This bolt carries up to 8 kN of hand-brake thrust inside a caliper, and must spin out of its nut under a 70 N spring when the pads wear, yet not turn while it is pushed. From the mouth of its conical seat (17 mm across, 20° to the axis, 2.6 mm deep), going forward: a thrust bearing 10 x 18 x 5.5 mm starts at 2.5 mm, parts with 10.2 mm bores follow, the nut's thread (8 mm bore, 10.5 mm root) is full from 25 to 35.5 mm and moves 13.5 mm further with wear, and the piston's floor is at 49.5 mm. Going back, a 10 mm bore ends at 12 mm, where a cup seal 2.9 mm long with a 6.6 mm seat must hold 16 MPa; it all runs in brake fluid, and the yearly need is 50,000.

Whether the spring can turn the bolt depends on the thread's slope. Four starts with a 10 mm lead give 10 / (π × 8.9) = 0.36, far above a friction of 0.1. One start of 2.5 mm lead gives 0.09 and would stick.

The thread is 9.85 mm outside and 7.5 mm at the root, 28 mm long, so it reaches the nut both home and fully worn. A rounded neck, 7.2 mm across, lets the threading tool run out. It is the thinnest loaded section: 8,000 / 40.7 = 197 MPa. All four grooves of the thread end in the neck: the last stretch is half a turn, as a whole one would run 1.3 mm into the shoulder behind it.

The head's cone is 3 mm long and enters its seat by 2 mm, leaving 0.6 mm behind, so it grips on the flank and never bottoms. Under the head a 9.98 mm land centres the bearing. The 9.94 mm tail has a groove 3.2 mm wide for the seal and ends 0.5 mm short of the bore's floor.

It is headed cold in 16MnCr5, the neck and the seal's groove are turned, then it is threaded and case hardened, and the head is ground.

The part in FreeCAD (millimetres):

```python
"""Adjusting bolt. z = 0 is its front tip, on the piston's floor, and z goes back; the mouth of the conical seat is at 49.5.

PISTON_Z and SLEEVE_Z (the seat's mouth) are heights in the caliper.
"""

import math
import FreeCAD as App
import Part
from FreeCAD import Vector

PISTON_Z = 55
FLOOR = 8
ADJUSTER_D, ADJUSTER_LEAD, ADJUSTER_STARTS = 10, 10, 4  # trapezoidal, steep enough to spin under the bolt spring
BOLT_D = 9.85
BOLT_ROOT = 7.5
GROOVE_FLOOR, THREAD_ANGLE = 0.95, 30  # leaves 0.2 of play, the pads' running clearance
RUN_OUT, RUN_OUT_CHAMFER, RUN_OUT_R = (7.2, 28, 9), 1.3, 1  # d, z, width
THRUST_SEAT = 9.98
THRUST_SEAT_L = 3
THRUST_SEAT_R = 0.2
HEAD_Z, TAIL_D, TAIL_END = 47, 9.94, 61
CLUTCH_D = 17
CLUTCH_ANGLE = 20
CLUTCH_GRIP = 2
CUP_GROOVE = (6.6, 56.2, 3.2)
SLEEVE_Z = 112.5
ADJUSTER_Z = PISTON_Z + FLOOR


def groove(r, d, z, width):
    """Corners of a groove in a wall of radius r, going up."""
    return [(r, z), (d / 2, z), (d / 2, z + width), (r, z + width)]


def clutch(depth, mouth=0):
    """The point (r, z) of the clutch cone at a depth behind its mouth."""
    return CLUTCH_D / 2 - depth * math.tan(math.radians(CLUTCH_ANGLE)), mouth + depth


def polyline(points):
    """A wire through points (r, z) in the XZ plane."""
    return Part.makePolygon([Vector(r, 0, z) for r, z in points])


def corner(r, z, radius):
    """The edge of a hollow corner, from (r, z) going up and turning outwards."""
    k = radius * math.sqrt(0.5)
    return Part.Arc(
        Vector(r, 0, z),
        Vector(r + radius - k, 0, z + k),
        Vector(r + radius, 0, z + radius),
    ).toShape()


def thread_grooves(floor, mouth, length):
    """The grooves of the adjuster's trapezoidal thread, from the radius of their floor to that of their mouth."""
    half = GROOVE_FLOOR / 2 + abs(mouth - floor) * math.tan(math.radians(THREAD_ANGLE / 2))
    def one(turns):
        helix = Part.makeHelix(ADJUSTER_LEAD, turns * ADJUSTER_LEAD, ADJUSTER_D / 2)
        corners = [(floor, -GROOVE_FLOOR / 2), (mouth, -half), (mouth, half), (floor, GROOVE_FLOOR / 2)]
        profile = polyline([*corners, corners[0]])
        return Part.Wire(helix).makePipeShell([profile], True, True)

    pitch = ADJUSTER_LEAD / ADJUSTER_STARTS
    last = round(length / pitch)  # makes half a turn only, to end in the neck
    return [one(0.5 if k == last else 1).translated(Vector(0, 0, k * pitch)) for k in range(-ADJUSTER_STARTS, last + 1)]


ADJUSTER_CONE = [clutch(depth, SLEEVE_Z - ADJUSTER_Z) for depth in (-1, CLUTCH_GRIP)]
ADJUSTER_SEAT = [(BOLT_D / 2, HEAD_Z - THRUST_SEAT_L - 0.5), (THRUST_SEAT / 2, HEAD_Z - THRUST_SEAT_L), (THRUST_SEAT / 2, HEAD_Z - THRUST_SEAT_R)]
ADJUSTER_HEAD = [(ADJUSTER_CONE[0][0], HEAD_Z), *ADJUSTER_CONE, (TAIL_D / 2, ADJUSTER_CONE[1][1])]
ADJUSTER_TIP = [(0, 0), (BOLT_D / 2 - 1.5, 0), (BOLT_D / 2, 1.5)]
ADJUSTER_TAIL = [(TAIL_D / 2, TAIL_END - 0.9), (TAIL_D / 2 - 0.5, TAIL_END), (0, TAIL_END)]

d, z, width = RUN_OUT
front = polyline([*ADJUSTER_TIP, (BOLT_D / 2, z - RUN_OUT_CHAMFER), (d / 2, z), (d / 2, z + width - RUN_OUT_R)])
seat = polyline([(d / 2 + RUN_OUT_R, z + width), (BOLT_D / 2, z + width), *ADJUSTER_SEAT])
back = polyline([
    (THRUST_SEAT / 2 + THRUST_SEAT_R, HEAD_Z),
    *ADJUSTER_HEAD,
    *groove(TAIL_D / 2, *CUP_GROOVE),
    *ADJUSTER_TAIL,
    ADJUSTER_TIP[0],
])
outline = Part.Wire([
    *front.Edges,
    corner(d / 2, z + width - RUN_OUT_R, RUN_OUT_R),
    *seat.Edges,
    corner(THRUST_SEAT / 2, HEAD_Z - THRUST_SEAT_R, THRUST_SEAT_R),
    *back.Edges,
])
bolt = Part.Face(outline).revolve(Vector(0, 0, 0), Vector(0, 0, 1), 360)
for cut in thread_grooves(BOLT_ROOT / 2, ADJUSTER_D / 2 + 0.1, z):
    bolt = bolt.cut(cut)

result = bolt
Part.show(result)
```
